- Catches foam balls that drop from a tray, turns them round and rolls them back through a wall.
- Datum: the floor of a notch in the wall, at the wall's inner face; x outward.
- The wall is 20 thick. The notch is 25.2 wide in the outer 5 mm and 27.2 in the rest, and open at the top.
- The tray's edge is 47 above the notch's floor, at x 0. Balls leave it moving outward.
- On the inner side they must drop into a chute that begins at x 0.
- Balls: 22 to 23 across, 2 g, one after another.
- They must move by their weight alone, and a fast ball must not fly off the outer end.
- One needed, for indoor use.

Balls arrive moving outward and must leave inward, so the ramp slopes back at 17 degrees and ends in a lip. I cut the side profile from 25 mm plywood. The sheet's thickness then becomes the ramp's width: 2 mm more than a ball, and a sliding fit in the 25.2 mm part of the notch, which locates it. Plywood sold as 25 mm can be nearly 1 mm over or under, so measure the sheet first: sand a thicker one down to 25 mm, and shim a thinner one in the notch.

The ramp is 33 mm long. The wall supports 20 mm, and 13 mm hang outside to catch balls that fly out. The low end is 3 mm thick, enough to cut cleanly, and the surface climbs to about 12 mm.

The lip is 3 mm thick and its top is at 19.5 mm, about 7 mm above the surface, so it stops a fast ball below its middle. A 5 mm radius joins surface and lip, and lets an 8 mm cutter reach the corner. Thick plywood needs such a stout cutter and light passes. The outer lower corner is rounded by 12 mm.

The model, in CadQuery:

```python
"""Outlet ramp. Lies in the wall's notch, under the tray's outlet: it catches the balls and rolls them back through the wall. Drawn on its side: x is outward, y is up from the notch's floor, and z runs along the wall."""

import math
import cadquery as cq

BLOCK_T = 25  # the plywood of ramp and chute, a little more than a ball
OUTLET_REACH, OUTLET_TOE, OUTLET_FALL = 33, 3, 17  # the ramp's length, its low end's height and its slope
OUTLET_LIP, OUTLET_LIP_T, OUTLET_R, OUTLET_HEEL = 19.5, 3, 5, 12  # the lip at its high end, which stops a fast ball

inside = OUTLET_REACH - OUTLET_LIP_T
corner = (inside, OUTLET_TOE + inside * math.tan(math.radians(OUTLET_FALL)))
ramp = (
    cq.Workplane("XY")
    .polyline([(0, 0), (OUTLET_REACH, 0), (OUTLET_REACH, OUTLET_LIP), (inside, OUTLET_LIP), corner, (0, OUTLET_TOE)])
    .close()
    .extrude(BLOCK_T)
    .edges(cq.selectors.NearestToPointSelector((*corner, BLOCK_T / 2)))
    .fillet(OUTLET_R)
    .edges(cq.selectors.NearestToPointSelector((OUTLET_REACH, 0, BLOCK_T / 2)))
    .fillet(OUTLET_HEEL)
)

result = ramp
```
